- Turns a robot bumper's movement into a light signal, and passes a spring's push back to the bumper.
- Datum: pivot axis, x rearward, y outward, z up from the pivot's shoulder.
- Pivot: a fixed ABS post, 4.7 mm in diameter and 4.3 mm high, with a screw head over it.
- Bumper: at rest its inner face is at x −16, y 23, its normal 22° off the x axis. It moves up to 4 mm rearward.
- Spring: 4.2 mm inside diameter, along y at x 15, z 2. It pushes outward with 0.8 N when its end is at y −2, and up to 1.5 N.
- Light gate: infrared, slot 5.2 mm wide, centred at x 24, running along y, from z 6.7 to 14.7. The beam crosses at y 0. It must be dark at rest and clear within 2 mm of bumper travel.
- 100,000 a year, indoors, with some dust.

Acetal turns on an ABS post without grease, so the pivot is just a 5 mm hole in a 4 mm thick hub. The post is 0.3 mm taller than the hub, and its screw cannot clamp the paddle.

- The arm to the bumper ends in a 2.5 mm radius, which rolls and slides on the curved skin as it turns.
- The flag is 4 mm wide along its path and 24 mm from the pivot. It leaves the beam after 2 mm, or 5° of turn, which takes about 1.4 mm of bumper travel.
- At 1.6 mm thick, the flag has 1.8 mm of air on each side in the gate.
- The paddle is moulded in acetal coloured with carbon black, which stops the beam. White acetal lets part of the infrared through so thin a flag, and the gate might not read dark at rest. Some black dyes pass infrared too, so the order names carbon black.
- A tapered spigot of 3.6 mm centres the spring.
- A groove leaves the bumper arm as a channel with 1.5 mm walls and a 1.6 mm floor, so it cools evenly.

The mould parts through the spigot's axis, and no slide is needed.

The part in build123d (millimetres):

```python
"""Right paddle. Turns on its post at the origin: the nose bears on the bumper, the flag stands in the light gate."""

import math
from build123d import *

WALL = 2
DRAFT = 0.6
BODY_R = 145
SIDE_DRAFT = 1.5
STRIP_Z = 13.5
PADDLE_X, PADDLE_Y, PADDLE_Z, PADDLE_H = -116, 30, 37, 4
NOSE_Y = 52
NOSE_D = 5
FLAG_ARM = 24
PUSH_ARM = 15


def tan(degrees):
    return math.tan(math.radians(degrees))


def disc(d, *centres):
    with BuildSketch() as s:
        with Locations(*(centres or [(0, 0)])):
            Circle(d / 2)
    return s.sketch


def rect(x0, x1, y0, y1, r=0):
    with BuildSketch() as s:
        with Locations(((x0 + x1) / 2, (y0 + y1) / 2)):
            Rectangle(abs(x1 - x0), abs(y1 - y0))
        if r:
            fillet(s.vertices(), r)
    return s.sketch


def tiles(length, width, *centres, r=0):
    with BuildSketch() as s:
        with Locations(*(centres or [(0, 0)])):
            add(rect(-length / 2, length / 2, -width / 2, width / 2, r))
    return s.sketch


def slot(a, b, width):
    with BuildSketch() as s:
        SlotCenterPoint(((a[0] + b[0]) / 2, (a[1] + b[1]) / 2), b, width)
    return s.sketch


def prism(outline, z0, z1, lean=DRAFT, on=Plane.XY):
    """The outline at z0, drawn to z1; its walls lean in by the draft."""
    with BuildPart() as p:
        extrude(Pos(0, 0, z0) * outline, amount=abs(z1 - z0), dir=(0, 0, z1 - z0))
        if lean:
            neutral = Plane((0, 0, z0), z_dir=(0, 0, z1 - z0))
            add([s.draft([f for f in s.faces() if abs(f.normal_at().Z) < 0.5], neutral, lean) for s in p.solids()], mode=Mode.REPLACE)
    return p.part if on is Plane.XY else on.location * p.part


def pad(outline, z0, z1, lean=DRAFT, on=Plane.XY):
    add(prism(outline, z0, z1, lean, on))


def pocket(outline, z0, z1, lean=DRAFT, on=Plane.XY):
    add(prism(outline, z0, z1, lean, on), mode=Mode.SUBTRACT)


def holes(d, centres, z0, z1, lean=0):
    pocket(disc(d, *centres), z0, z1, lean)


ACROSS = Plane((0, 0, 0), x_dir=(1, 0, 0), z_dir=(0, -1, 0))  # sketch in (x, z), drawn toward -y


def side_r(z):
    return BODY_R - (z - STRIP_Z) * tan(SIDE_DRAFT)


NOSE_X = -math.sqrt((side_r(PADDLE_Z + PADDLE_H) - WALL - NOSE_D / 2) ** 2 - NOSE_Y ** 2)

with BuildPart() as p:
    pad(disc(8.4) + slot((0, 0), (NOSE_X - PADDLE_X, NOSE_Y - PADDLE_Y), NOSE_D) + rect(0, FLAG_ARM + 1, -PADDLE_H / 2, PADDLE_H / 2), 0, PADDLE_H, 0)
    pocket(slot((-3.5, 5.3), (NOSE_X - PADDLE_X, NOSE_Y - PADDLE_Y), 2), PADDLE_H, 1.6, 0)
    pad(tiles(1.6, PADDLE_H, (FLAG_ARM, 0)), PADDLE_H, 12)  # the flag; carbon black in the acetal makes it stop infrared
    pad(disc(3.6, (PUSH_ARM, PADDLE_H / 2)), PADDLE_H / 2, PADDLE_H / 2 + 2.5, 10, ACROSS)
    holes(5, [(0, 0)], 0, PADDLE_H)

result = p.part
```
